We need the stub axle that carries a rear wheel of a sewer crawler and takes its drive from a bevel gear. Measure along the axle from the body's side face, outwards positive.

- Bearings: two 6004 (20 x 42 x 12), at -6 to 6 and 18 to 30
- Two pressure seals for a 20 mm shaft, between 32.7 and 46.7
- Crown wheel: hexagon bore 15 across flats, from -54 to -43; teeth mesh near -43.5, at 26 mm radius
- Wheel hub: 18 mm bore with a 6 mm keyway, from 48.5 to 76; its inner mouth opens in a cone of 20° a side
- A washer with a hole for an M6 screw closes the hub
- Nothing may reach past -60

Worst torque is 23 N m. The wheel's middle is at 84; it carries up to 180 N, and skids with 110 N sideways at 130 mm radius. The outer end meets sewage and grit. The seals are fitted before the axle goes in from inside. 160 a year.

The gear sets the load, not the wheel. 23 N m at 26 mm is about 880 N, acting 37.5 mm inside the inner bearing's edge. That bends the 20 mm shaft with 33 N m, or 42 MPa. At the outer bearing the wheel gives 180 N x 60 mm + 110 N x 130 mm = 25 N m, or 32 MPa.

Sewage calls for stainless, and grit under a seal lip calls for a hard surface. So the axle is turned from 420, and the outer 20 mm journal is hardened and ground.

- A 25 mm collar from 6 to 18 is the shoulder for both bearings.
- Six milled flats, 14.9 across, carry the crown wheel. A circlip groove inside them keeps it on.
- A 20° cone joins the journal to the 17.97 hub seat. It leads the seal lips on during assembly and seats the hub.
- The seat has a 6 x 20 key.
- The end stands at 76.06, 0.06 proud of the hub, so the washer clamps solid on the axle. An M6 thread, 13 deep, holds it.

CAD program (OpenSCAD, mm):

```openscad
// Rear axle.

$fn = 96;

TRACK = 290;
SIDE_Y = 61;
AXLE_NOSE = 47;
AXLE_BEARINGS = [-6, 18];
AXLE_CONE = 20;  // leads the seals' lips onto their journal, and seats the hub
// the washer is clamped solid on the axle's end
HUB_IN = -35.5;
HUB_OUT = -8;
HUB_D = 18;
HUB_FLOAT = 0.06;
WHEEL_OUT = TRACK / 2 - SIDE_Y;
CROWN_WEB = 10;
CROWN_BACK = 21;
CROWN_HEX = 15;
CROWN_PLAY = 0.1;
MAIN_Y = 28;
M6_PITCH = 1;
BEARING_D = 20;  // 6004
BEARING_WIDTH = 12;
CIRCLIP_GROOVE = 14.3;  // DIN 471
KEY = 6;
KEY_LENGTH = 20;
KEY_DEPTH = 3.5;  // DIN 6885: depth in the shaft
eps = 0.01;

// Where the axle's cone has that diameter, from the side face of the housing.
function on_axle_cone(d) = AXLE_NOSE + (BEARING_D - d) / 2 / tan(AXLE_CONE);

HUB_SEAT = [WHEEL_OUT + HUB_IN, WHEEL_OUT + HUB_OUT + HUB_FLOAT];
AXLE_COLLAR = [AXLE_BEARINGS[0] + BEARING_WIDTH, AXLE_BEARINGS[1]];

APEX = MAIN_Y - SIDE_Y;
CROWN_SEAT = [APEX - CROWN_BACK, APEX - CROWN_WEB];

// A shaft from [diameter, from, to] of its steps, with a lead-in chamfer at each end.
module shaft(steps, lead) {
    points = [for (s = steps) for (z = [s[1], s[2]]) [s[0] / 2, z]];
    last = len(points) - 1;
    r0 = points[0][0];
    z0 = points[0][1];
    r1 = points[last][0];
    z1 = points[last][1];
    rotate_extrude()
        polygon(concat(
            [[0, z0], [r0 - lead, z0], [r0, z0 + lead]],
            [for (k = [1 : last - 1]) points[k]],
            [[r1, z1 - lead], [r1 - lead, z1], [0, z1]]
        ));
}

// Thread at its major diameter, down from the origin; the core hole goes deeper.
module tapped(m, pitch, depth, deeper = 2.5) {
    core_depth = depth + deeper * pitch;
    translate([0, 0, -depth])
        cylinder(d = m, h = depth + eps);
    translate([0, 0, -core_depth])
        cylinder(d = m - pitch, h = core_depth);
}

// Six flats on a shaft, for a hub with a hexagon bore of that size.
module hexagon_seat(across, play, start, end) {
    translate([0, 0, start])
        cylinder(d = (across - play) / cos(30), h = end - start, $fn = 6);
}

// DIN 6885 seat in a shaft along z, facing +x.
module key_seat(d, key, length, z) {
    translate([d / 2 - KEY_DEPTH, 0, z])
        rotate([0, 90, 0])
            linear_extrude(KEY_DEPTH + 1)
                hull()
                    for (side = [-1, 1])
                        translate([side * (length - key) / 2, 0])
                            circle(d = key);
}

module axle_blank(gear_from, gear_to) {
    journal = BEARING_D;
    seat = HUB_D - 0.03;
    shaft([
        [CROWN_HEX - CROWN_PLAY - 0.02, gear_from - 3, gear_from - 1.1],
        [CIRCLIP_GROOVE, gear_from - 1.1, gear_to],
        [BEARING_D, gear_to, AXLE_COLLAR[0]],
        [25, AXLE_COLLAR[0], AXLE_COLLAR[1]],
        [journal, AXLE_COLLAR[1], on_axle_cone(journal)],
        [seat, on_axle_cone(seat), HUB_SEAT[1]]
    ], lead = 0.6);
    hexagon_seat(CROWN_HEX, CROWN_PLAY, gear_from, gear_to + eps);
}

// A stub axle along z, from the side face of the housing; the crown wheel sits between the two heights.
module axle(gear_from, gear_to) {
    difference() {
        axle_blank(gear_from, gear_to);
        translate([0, 0, HUB_SEAT[1]])
            tapped(6, M6_PITCH, 13);
        key_seat(HUB_D, KEY, KEY_LENGTH, (HUB_SEAT[0] + HUB_SEAT[1]) / 2);
    }
}

axle(CROWN_SEAT[0], CROWN_SEAT[1]);
```
